A cable bundle of 28 mm enters the side of a robot's aluminium forearm, and at the same spot the elbow needs something solid for its end buffers to strike. One piece is to do both.

It sits in a 50 H7 hole, 52 mm deep, whose mouth is on a flat face 252 mm from the elbow axis. Take that face as datum. The buffers, 32 mm in diameter, strike from either side with their middle 36 mm above it. Each takes 110 J in about 9 mm of give, so allow 25 kN.

At the outer end a plastic conduit gland pushes in: it needs a 42 mm bore and rests on a rim of 56 mm. The buffers mustn't touch it. The cables move slightly inside, so leave no sharp edges. The piece is never taken out in service. Splashed coolant; 400 a year.

The gland gives the bore, and I carry its 42 mm right through, so the cables meet no step. The weakest section is then at the forearm's face, 50 mm outside and 42 inside. There 25 kN at 36 mm makes 900 N m, and with a section modulus of 6,160 mm³ that is 146 MPa. C45 carries it without hardening, and has more in hand for a harder blow than an aluminium tube.

Outside the forearm the sleeve is 56 mm, which gives the gland its rim and leaves a shoulder that lands on the face. It stands 70 mm out, 18 mm past the buffers' edge. Inside, 44 mm sit in the hole with a grip of 0.09 mm on the nominal size. A press fit needs no screws in the path of the blow, and it never has to come out.

It is turned from tube, with broken edges at both ends of the bore, and blackened.

CAD program (CadQuery, mm):

```python
"""Stop sleeve."""

import cadquery as cq

LEAD = 0.5  # lead-in on turned edges and milled seats
LARGE_FACE = 100
SMALL_FACE = 84
A2_SEAT_Y = -100
LINK_OUT = LARGE_FACE - A2_SEAT_Y  # both carriers' faces
A3_SEAT_Y = SMALL_FACE - LINK_OUT
SLEEVE_D = 56
SLEEVE_BORE = 42
SLEEVE_OUT = 186
SLEEVE_IN = 44
SLEEVE_GRIP = 0.09

grip = (
    cq.Workplane("XY")
    .circle((SLEEVE_D - 6 + SLEEVE_GRIP) / 2)
    .extrude(-SLEEVE_IN)
    .faces("<Z")
    .chamfer(LEAD)
)

sleeve = (
    cq.Workplane("XY")
    .circle(SLEEVE_D / 2)
    .extrude(SLEEVE_OUT + A3_SEAT_Y)
    .faces("<Z or >Z")
    .chamfer(LEAD)
    .union(grip)
    .faces(">Z")
    .workplane()
    .hole(SLEEVE_BORE)
    .edges(cq.selectors.RadiusNthSelector(0))
    .chamfer(LEAD)
)

result = sleeve
```
